Please design the piece that joins a servo motor to a worm. Datum is the end of the motor's shaft, positive toward the motor. The motor shaft is plain, 19 mm in diameter. The worm ends 2 mm before the datum in a hardened spline 21 mm long: 16 teeth, module 1, 25°, 17.6 mm outside.

The motor side is gripped by a bought taper locking element, 19 × 24 × 6.3, squeezed by a 58 mm pressure ring with four M6 threads on a 44 mm circle. The motor must pull off the worm along the axis without anyone reaching into the joint.

Torque is 9 N·m at peaks, reversing, at 3,000 rpm, with next to no play. The shafts are held in line by their spigots. It turns dry in a room 70 mm across. 400 a year.

As the shafts are kept in line, the joint can be rigid, which adds no twist. One end stays on the motor and the other slides on the worm, so the motor pulls straight off.

The 58 mm flange matches the pressure ring and leaves 6 mm to the walls. Its 19.02 mm bore stops the motor shaft on a step. The locking element sits 17 mm up in a 24 mm counterbore. Four M6 at 9 kN each grip about 50 N·m, against 9, even if a third of their force only closes the element's play. The screws pass through from the worm side and are tightened before the motor goes on.

The neck is 30 mm across and 23 long, with a broached spline over its full length. Play is 0.015 mm, reached by lapping hub and worm together. 42CrMo4 is tough enough for the flange and takes induction hardening at the spline, where sliding and reversing torque would wear it.

The part in CadQuery (millimetres):

```python
"""Coupling hub."""

import math
import cadquery as cq

CLEAR = {3: 3.4, 4: 4.5, 5: 5.5, 6: 6.6, 8: 9, 10: 11}
LEAD_IN = 0.5
SPLINE_MODULE = 1
SPLINE_TEETH = 16
SPLINE_OD = 17.6
SPLINE_PLAY = 0.015  # 6.4 minutes of arc between hub and worm, or 0.3 after the 19.5 : 1 worm gear; hub and worm are lapped together and joined with MoS2 paste
SPLINE_ANGLE = 25  # involute spline after DIN 5480, with the flank of the steepest hob in stock
HUB_NECK_D, HUB_NECK, HUB_D, HUB_L, SPLINE_BORE = 30, 23, 58, 27, 14.6
WEDGE = (19, 24, 6.3)
WEDGE_Z = 17
CLAMP_PCD = 44
CLAMP_SCREWS = 4
SHAFT_D = 19


def polar(r, angle):
    return r * math.cos(math.radians(angle)), r * math.sin(math.radians(angle))


def section(points):
    """Half the section of a round piece, from (diameter, z) corners; a third number chamfers that corner."""
    corners = []
    for before, (d, z, *cut), after in zip(points[-1:] + points[:-1], points, points[1:] + points[:1]):
        here = cq.Vector(d / 2, z)
        corners += [here + (cq.Vector(p[0] / 2, p[1]) - here).normalized() * cut[0] for p in (before, after)] if cut else [here]
    return [(p.x, p.y) for p in corners]


def turned(points):
    """The section revolved about z."""
    return cq.Workplane("XZ").polyline(section(points)).close().revolve(360, (0, 0), (0, 1))


def gear_outline(module, teeth, angle, tip_d, root_d, backlash):
    """Points of one involute flank after another, a tooth on +x."""
    r = module * teeth / 2
    base = r * math.cos(math.radians(angle))
    involute = lambda at: math.sqrt((at / base) ** 2 - 1) - math.acos(base / at) if at > base else 0
    half = lambda at: math.degrees((math.pi * module / 2 - backlash) / (2 * r) + involute(r) - involute(at))
    start = max(base, root_d / 2)
    radii = [start + (tip_d / 2 - start) * (k / 5) ** 1.5 for k in range(6)]
    return [[[polar(at, 360 * k / teeth + side * half(at)) for at in radii] for side in (-1, 1)] for k in range(teeth)]


def gear(module, teeth, angle, tip_d, root_d, backlash):
    flanks = gear_outline(module, teeth, angle, tip_d, root_d, backlash)
    foot = lambda p: tuple(c / math.hypot(*p) * root_d / 2 for c in p)
    outline = cq.Workplane("XY").moveTo(*foot(flanks[0][0][0]))
    for k, (rising, falling) in enumerate(flanks):
        has_foot = math.hypot(*rising[0]) > root_d / 2 + 0.01
        if has_foot:
            outline = outline.lineTo(*rising[0])
        outline = (
            outline.spline(rising[1:], includeCurrent=True)
            .threePointArc(polar(tip_d / 2, 360 * k / teeth), falling[-1])
            .spline(falling[-2::-1], includeCurrent=True)
        )
        if has_foot:
            outline = outline.lineTo(*foot(falling[0]))
        outline = outline.threePointArc(polar(root_d / 2, 360 * (k + 0.5) / teeth), foot(flanks[(k + 1) % teeth][0][0]))
    return outline.close()


HUB_PROFILE = [(HUB_NECK_D, -HUB_NECK, 1), (HUB_NECK_D, 0), (HUB_D, 0, LEAD_IN), (HUB_D, HUB_L, LEAD_IN)]
HUB_BORE = [(WEDGE[1], HUB_L, LEAD_IN), (WEDGE[1], WEDGE_Z), (SHAFT_D + 0.02, WEDGE_Z), (SHAFT_D + 0.02, 0), (SPLINE_BORE, 0), (SPLINE_BORE, -HUB_NECK, 1)]


def hub_spline():
    return gear(SPLINE_MODULE, SPLINE_TEETH, SPLINE_ANGLE, SPLINE_OD + 0.5, SPLINE_BORE - 0.4, -SPLINE_PLAY)


hub = (
    turned([*HUB_PROFILE, *HUB_BORE])
    .cut(hub_spline().extrude(-HUB_NECK))
    .copyWorkplane(cq.Workplane("XY", origin=(0, 0, HUB_L)))
    .polarArray(CLAMP_PCD / 2, 0, 360, CLAMP_SCREWS)
    .hole(CLEAR[6])
)

result = hub
```
